A mobile robot's outer skin is a closed band of 1.5 mm steel, open at the top. It needs a rim that keeps its shape, holds the removable deck and stands on the frame. 300 robots a year, one rim each.

Datum: body centre; x along, y across; heights from the skin's top edge.
- Skin inside: 717 × 497, corners R68.5.
- Deck underside at 0, with a 14 mm wide foam seal squeezed to 1 mm below it.
- Deck screws, fourteen M4: (0, ±242), (±169, ±242), (±352, ±74), (±333.8, ±223.8).
- Frame top at −5, with M4 nuts at (±329, ±115) and (±90, ±225).
- Payload pads on the frame end at x = ±310, at y = ±115.
- Electronics below are reached through the rim, so the middle stays open.
- It carries the shell and deck; the payload bypasses it. Splash reaches the outside.

The skin is steel, so a steel rim can be welded straight into it, and the joint is also the seal. I cut the rim in one piece from 4 mm S235: that fills the 5 mm between frame and deck, less the 1 mm seal, and gives an M4 thread one diameter of depth. Threads and countersinks are made after welding, because the weld pulls the ring.

The ring is 16 mm wide, enough for the 14 mm seal, and leaves an opening of 685 × 465 mm for the electronics. The frame's nuts lie further in than that, so eight tabs reach to them. The end tabs stop at x = 319, 9 mm short of the payload pads. Frame screws are countersunk, since only 1 mm is left between rim and deck. The head takes 2.5 mm of the 4 mm and leaves 1.5 mm under it.

CAD program (CadQuery, mm):

```python
"""Deck rim. Welded into the skin; takes the deck's screws and stands on the frame by eight tabs.
z = 0 is its underside, 5 mm below the skin's top edge."""

from math import cos, pi
import cadquery as cq

LENGTH, WIDTH, CORNER_R = 720, 500, 70
CORNERS = {"front right": (1, -1), "rear right": (-1, -1), "rear left": (-1, 1), "front left": (1, 1)}
SIDES = (-1, 1)
FLAT_HEAD = 2.24  # an ISO 10642 head, in thread diameters
SKIN_T = 1.5
RIM_T = 4
RIM_W = 16
SCREW_INSET, DECK_SIDE_X, DECK_END_Y = 8, 169, 74
_diagonal = (CORNER_R - SCREW_INSET) * cos(pi / 4) - CORNER_R
DECK_SCREWS = [(x, s * (WIDTH / 2 - SCREW_INSET)) for s in SIDES for x in (-DECK_SIDE_X, 0, DECK_SIDE_X)]
DECK_SCREWS += [(a * x, b * y) for a, b in CORNERS.values() for x, y in ((LENGTH / 2 - SCREW_INSET, DECK_END_Y), (LENGTH / 2 + _diagonal, WIDTH / 2 + _diagonal))]
RAIL_Y = 115
RIM_SCREWS = [(a * x, b * y) for a, b in CORNERS.values() for x, y in ((329, RAIL_Y), (90, 225))]
RIM_TAB = 22


def plate(inside):
    """The body's outline from above, drawn in by so much, as thick as the rim."""
    return (
        cq.Workplane("XY")
        .rect(LENGTH - 2 * inside, WIDTH - 2 * inside)
        .extrude(RIM_T)
        .edges("|Z")
        .fillet(CORNER_R - inside)
    )


def tabs(points, length, width):
    return cq.Workplane("XY").pushPoints(points).rect(length, width).extrude(RIM_T).edges("|Z").fillet(4)


end_tabs = [(x + 7 * x / abs(x), y) for x, y in RIM_SCREWS if abs(y) == RAIL_Y]
side_tabs = [(x, y + 5 * y / abs(y)) for x, y in RIM_SCREWS if abs(y) != RAIL_Y]

rim = (
    plate(SKIN_T)
    .cut(plate(SKIN_T + RIM_W))
    .union(tabs(end_tabs, 34, RIM_TAB))
    .union(tabs(side_tabs, RIM_TAB, 28))
)
rim = rim.faces(">Z").workplane(origin=(0, 0, RIM_T)).pushPoints(DECK_SCREWS).hole(4)

# Holes for ISO 10642 heads.
rim = (
    rim.faces(">Z")
    .workplane(origin=(0, 0, RIM_T))
    .pushPoints(RIM_SCREWS)
    .cskHole(4.8, FLAT_HEAD * 4, 90)
)

result = rim
```
